This deck carries a lobby robot's whole upper body. Datum: the robot's axis, x left, y aft, heights from the floor, mm.

- Four posts at (±165, ±125), tops at 260, M8 bolts.
- Two masts at (±100, 10): an M8 from below, M6 foot screws 42 fore and aft.
- Cable ducts at (±100, 100), with 45.6 spigots.
- A scanner, 41 wide, at (0, −160), rising to 267.
- Speakers at (±178, 10), M4 on 53 squares, playing downward.
- A battery pack, M4 at (±59, 10).
- Four sensor brackets, 25° either side of front and back: two M3, 20 apart, 177 out. Each beam falls at 30° through radius 252 at height 256.
- The covers' inner radius is 260; their grips take the deck's rim and need 9 there.

When the robot is lifted, each mast pulls up with 320 N. The frame is earthed through posts, deck and mast feet. Yearly need: 200.

Everything above the posts hangs on this one plate, so I make it a flat disc of S235, 6.35 mm thick, laser cut and powder coated, with the threads and the posts' seats masked, so that they stay clean and earth the frame. That thickness gives about six turns of M6 thread. Mast feet, speakers, battery pack and sensor brackets therefore screw straight into it, without nuts below.

The radius of 251 leaves the covers' grips their 9 mm. Posts and masts get 9 mm clearance holes, the ducts 46 mm and the scanner 50 mm, which clears it by about 4.5 all round.

Each sensor beam would strike the rim, so four notches, 32 wide and 28 deep, are cut there. Under each speaker five slots, 6 mm wide, let the sound down. Three 90 mm and two 70 mm holes take out weight between the loaded places. All of this comes from one laser program and one tapping jig, but for the eight M3 holes: at 2.5 mm before tapping they are under half the plate's thickness, too small for the laser, which only marks them for drilling.

The part in build123d (millimetres):

```python
"""Upper deck; its underside is at z = 0, which is 260 above the floor."""

import math
from build123d import *

PLATE = 6.35
CLEAR = {3: 3.4, 4: 4.5, 5: 5.5, 6: 6.6, 8: 9}  # clearance holes for screws
BODY_Z = 256
UPPER_DECK_R = 251
UPPER_DECK_Z = BODY_Z + 4
UPPER_DECK_TOP = UPPER_DECK_Z + PLATE
DUCT_HOLE = 46
MAST = 30
MAST_X = 100
MAST_Y = 10
ANGLE_HOLE = 27


def corners(x, y):
    return [(s * x, t * y) for s in (1, -1) for t in (-1, 1)]


PILLARS, DUCTS = corners(165, 125), [(100, 100), (-100, 100)]  # the ducts stand in the lidar's blind quarter
RESERVE_HOLES = [(-59, 0), (59, 0)]
DROP_TURNS = (-155, -25, 155, 25)
DROP_AIM, DROP_R, DROP_BACK = math.radians(30), 252, 58  # the beam's slope, its radius at height BODY_Z, and the bracket's distance from there, back along the beam
DROP_FEET = [(-10, -14), (10, -14)]
DROP_NOTCH = (32, 28)
DROP_LEG = (BODY_Z + DROP_BACK * math.sin(DROP_AIM) - UPPER_DECK_TOP) / math.cos(DROP_AIM)
DROP_KNEE = DROP_R - DROP_BACK * math.cos(DROP_AIM) - DROP_LEG * math.sin(DROP_AIM)
DROP_BRACKETS = [Location((0, 0, 0), (0, 0, a)) * Location((0, DROP_KNEE, UPPER_DECK_TOP)) for a in DROP_TURNS]
LIDAR = (50, 70)
LIDAR_Y = -160
SPEAKERS = [(178, 10), (-178, 10)]
SPEAKER_HOLES = corners(26.5, 26.5)


def moved(points, x, y):
    return [(x + a, y + b) for a, b in points]


def rounds(points, d):
    """Circles of one size, as a sketch."""
    with BuildSketch(mode=Mode.PRIVATE) as pattern:
        with Locations(*points):
            Circle(d / 2)
    return pattern.sketch


masts = [(s * MAST_X, MAST_Y) for s in (-1, 1)]
feet = [(x, y + s * (MAST / 2 + ANGLE_HOLE)) for x, y in masts for s in (-1, 1)]
with BuildPart() as deck:
    with BuildSketch():
        Circle(UPPER_DECK_R)
        for points, d in ((PILLARS + masts, CLEAR[8]), (DUCTS, DUCT_HOLE), ([(0, LIDAR_Y)], LIDAR[0]), (feet, 6), (moved(RESERVE_HOLES, 0, MAST_Y), 4),
                          ([(0, -55), (0, 75), (0, 190)], 90), ([(105, -100), (-105, -100)], 70)):
            add(rounds(points, d), mode=Mode.SUBTRACT)
        with Locations(*[Location((0, 0, -UPPER_DECK_TOP)) * at for at in DROP_BRACKETS]):
            with Locations(*DROP_FEET):
                Circle(1.5, mode=Mode.SUBTRACT)
            with Locations((0, UPPER_DECK_R - DROP_KNEE)):  # for the beam
                RectangleRounded(DROP_NOTCH[0], 2 * DROP_NOTCH[1], 4, mode=Mode.SUBTRACT)
        for x, y in SPEAKERS:  # the speakers play down through five slots each
            add(rounds(moved(SPEAKER_HOLES, x, y), 4), mode=Mode.SUBTRACT)
            for k, length in ((-2, 34), (-1, 52), (0, 56), (1, 52), (2, 34)):
                with Locations((x, y + 11 * k)):
                    SlotOverall(length, 6, mode=Mode.SUBTRACT)
    extrude(amount=PLATE)

result = deck.part
```
